A wheel guard hangs under a bar on two M6 bolts, and each bolt needs a spacer; that makes 600 a year.

Take the bar's lower face as zero. The bar is a 25 mm square steel tube with a 2 mm wall. Its lower wall has a 9.2 mm hole and its upper wall a 6.6 mm one, in line. The guard's foot, a 3 mm plate with a 6.6 mm hole, must sit 10 mm below the bar. The bolt's head is on top of the bar and its nut under the foot.

The bolt is tightened to about 4 kN and must stay tight while the machine shakes, without denting the tube. The guard comes off whenever a wheel is changed, and the vans are damp.

A plain 10 mm bush would set the distance, but the bolt would then squeeze the hollow bar, and a 2 mm wall gives way and lets the bolt go slack. So the spacer carries on into the tube.

It has two diameters. The 12 mm body, 9.96 mm long, holds the foot off the bar. A 9 mm shank goes up through the lower wall and stops against the inside of the upper one, 23 mm in. The bolt's pull then runs through solid steel from the foot to the upper wall.

The bore is 6.6 mm for the M6 bolt. That leaves the shank 29 mm² of section, so 4 kN makes about 136 MPa, well under the yield of S235.

All its faces are round and on one axis, so it is turned from bar. It is zinc-plated rather than painted, because paint would take up the 0.2 mm of clearance in the bar's hole.

The part in FreeCAD (millimetres):

```python
"""Upper guard spacer."""

import FreeCAD as App
import Part
from FreeCAD import Vector

STRAP_T = 3.04
SLEEVE_TUBE = (25, 25, 2, 3)
CLEAR = {3: 3.4, 4: 4.5, 5: 5.5, 6: 6.6, 8: 9}  # clearance holes
LEAD_IN = 0.5
FRAME_BOLT = 6
MOTOR_POST_L = 50
SHELF_Z = 60
REACH = MOTOR_POST_L + SHELF_Z
GUARD_R = 97
SPACER_D, SPACER_L = 12, REACH - GUARD_R - STRAP_T
SHANK_D = 9


def turned(*corners):
    """A solid of revolution about z from its (radius, z) corners."""
    points = [Vector(r, 0, z) for r, z in corners]
    profile = Part.Face(Part.makePolygon(points + points[:1]))
    return profile.revolve(Vector(0, 0, 0), Vector(0, 0, 1), 360)


tube = SLEEVE_TUBE

bore, body, shank_r, tip = CLEAR[FRAME_BOLT] / 2, SPACER_D / 2, SHANK_D / 2, tube[0] - tube[2]

result = turned((bore, -SPACER_L), (body - LEAD_IN, -SPACER_L), (body, LEAD_IN - SPACER_L), (body, 0), (shank_r, 0), (shank_r, tip), (bore, tip))
Part.show(result)
```
